The drink station's upper part overhangs the cup bay. This board closes its front, in full view of guests, and hides pumps and hoses.

Datum: lower left corner of the upper part's front face.
- Side boards: 12 mm thick, outer faces 540 mm apart, front edges 8 mm behind the front face.
- Bottom board: from height 0 to 12 mm, its front edge 12 mm behind the front face.
- A loose top board rests on this one at height 148 mm.

Someone may lean on the middle with 50 N. Splashes get wiped off. The station is glued together by hand, without jigs, and this board must find its own place sideways. 20 a year.

Plywood suits a glued box that is built 20 times a year: one router job, no tool, and a surface that takes gloss paint. The board is 540 x 148 x 12 mm, so it covers the full width and carries the top board on its upper edge.

At each end the router takes a lap 12 mm wide and 4 mm deep out of the back, over the full height. The side boards' front edges sit in these laps, which centre the board to about 0.1 mm while the glue sets and add a shoulder to the joint. The remaining 8 mm runs across in front of the sides, so the front shows one unbroken face.

A 50 N push in the middle of the 516 mm span gives 6,450 N mm, or under 2 MPa in the 12 mm board, even without help from the bottom board behind it. Faces that take glue stay unpainted.

The model, in FreeCAD:

```python
"""Fascia, lying on its front face: seen from the front, x runs left from the lower right corner; y runs up, and z toward the back."""

import FreeCAD as App
import Part
from FreeCAD import Vector

STATION = (540, 360, 540)
BAND_H = 160
PLY = 12
LAP = 4
WOOD_PLAY = 0.2
ROUTER_R = 4


def span(x0, x1, y0, y1, z0, z1):
    return Part.makeBox(x1 - x0, y1 - y0, z1 - z0, Vector(x0, y0, z0))


def board(x0, x1, y0, y1):
    return span(x0, x1, y0, y1, 0, PLY)


def housing(x0, x1, y0, y1, depth):
    """A routed groove along y for a board between these edges; its ends lie beyond the board's."""
    play = WOOD_PLAY / 2
    return span(x0 - play, x1 + play, y0 - ROUTER_R, y1 + ROUTER_R, PLY - depth, PLY)


W = STATION[0]
FASCIA_H = BAND_H - PLY
FASCIA_LAPS = {
    "lap at the first end": (-2, PLY, 0, FASCIA_H),
    "lap at the other end": (W - PLY, W + 2, 0, FASCIA_H),
}

result = board(0, W, 0, FASCIA_H)
for groove in FASCIA_LAPS.values():
    result = result.cut(housing(*groove, LAP))

Part.show(result)
```
